On a vertical 12 mm shaft that turns half a turn each way, a nut presses a pulley and a stop finger down toward a ball bearing; this part passes that force, up to 3 kN, to the bearing's inner ring, whose face runs from 12 to 17.1 mm diameter. From the ring's face upward, the finger's underside lies at 9 mm, a fixed plate with a 20 mm bore fills 1.5 to 6.5 mm, and a loose 2 mm stop ring rests on that plate, turns about this part and will be bored to suit it. One a machine, 300 a year.

The load path is a straight push between two faces, so a turned sleeve with square ends is enough. Its length is 9 mm, faced to size, because it sets the height of everything above.

The outside is 15.5 mm. That stays inside the inner ring's 17.1 mm, so the sleeve never touches the bearing's standing parts, and it clears the plate's bore by 2.25 mm all round. The 12.2 mm bore slides over the shaft.

With 0.3 mm chamfers the end face is about 57 mm², so 3 kN gives 53 MPa, well within 303 stainless. Stainless also gives the loose ring a smooth, rust-free journal to turn on. Between plate and finger there is 2.5 mm for the 2 mm ring, so it stays free when the nut is tight.

The model, in CadQuery:

```python
"""Pulley spacer."""

import cadquery as cq

HOUSING_H = 44
WAVE_GAP = 1.5
R_PULLEY_Z = 54
STOP_FINGER_T = 2.5
SHAFT_D = 12

SHAFT_FLAT = R_PULLEY_Z - STOP_FINGER_T  # height of the stop finger's underside; like HOUSING_H and R_PULLEY_Z, it counts from the underside of the bearing's housing


def sleeve(outer, bore, length):
    return (
        cq.Workplane("XY")
        .circle(outer / 2)
        .extrude(length)
        .faces("<Z or >Z")
        .edges()
        .chamfer(0.3)
        .faces(">Z")
        .workplane()
        .hole(bore)
    )


SPACER_D = 15.5


def make_pulley_spacer():
    return sleeve(SPACER_D, SHAFT_D + 0.2, SHAFT_FLAT - HOUSING_H + WAVE_GAP)


result = make_pulley_spacer()
```
